A home sewing table has a measuring scale on its front margin, so that cloth can be checked where it is being sewn.

- Reads inches from the front edge and centimetres from the back edge, over 36 inches and at least 90 cm.
- Lies on flat painted board. The straight front between the table's corner curves is 929 mm long.
- The board begins 2 mm behind the table's front edge, after an edge band, and ends at an opening 92 mm behind that edge.
- Cloth slides over it all day: no more than 1 mm proud.
- Marks must survive rubbing and wiping.
- 20,000 a year.

Cloth rubs the marks, so I cut them into the surface rather than print them. PET film 0.5 mm thick takes ticks 0.3 mm deep and keeps 0.2 mm beneath them. It stands only half the allowed height above the board. One laser engraves the ticks and cuts the outline, so scale and edge stay in register.

The strip is 920 mm long. That leaves 4.5 mm to each corner curve and 2.8 mm beyond each end of the 914.4 mm inch scale. Inches are divided into eighths. The metric side has a tick every 5 mm, up to 910 mm.

At 25 mm wide, the two scales' longest ticks, 9 mm each and set 1 mm in from the edges, still leave 5 mm between them. Tick length tells the divisions apart: 9, 6 and 3 mm. There are no numerals, so the user counts the long ticks.

CAD program (CadQuery, mm):

```python
"""Ruler."""

import cadquery as cq

RULER_L = 920
RULER_W = 25
RULER_T = 0.5
INCH, INCHES, TICK_W, TICK_DEPTH = 25.4, 36, 0.15, 0.3
TICK_START, TICK_EDGE = -INCHES * INCH / 2, RULER_W / 2 - 1
SCALES = {"inch": (-1, INCH / 8, (9, 3, 3, 3, 6, 3, 3, 3), 8 * INCHES + 1),  # edge, pitch, tick lengths in turn, count
          "metric": (1, 5, (9, 3, 6, 3, 6, 3, 6, 3, 6, 3), 183)}

ruler = cq.Workplane("XY").box(RULER_L, RULER_W, RULER_T, centered=(True, True, False))

for side, pitch, lengths, count in SCALES.values():
    for length in sorted(set(lengths)):
        points = [(TICK_START + k * pitch, side * (TICK_EDGE - length / 2))
                  for k in range(count) if lengths[k % len(lengths)] == length]
        ticks = (
            cq.Workplane("XY", origin=(0, 0, RULER_T))
            .pushPoints(points)
            .rect(TICK_W, length)
            .extrude(-TICK_DEPTH)
        )
        ruler = ruler.cut(ticks)

result = ruler
```
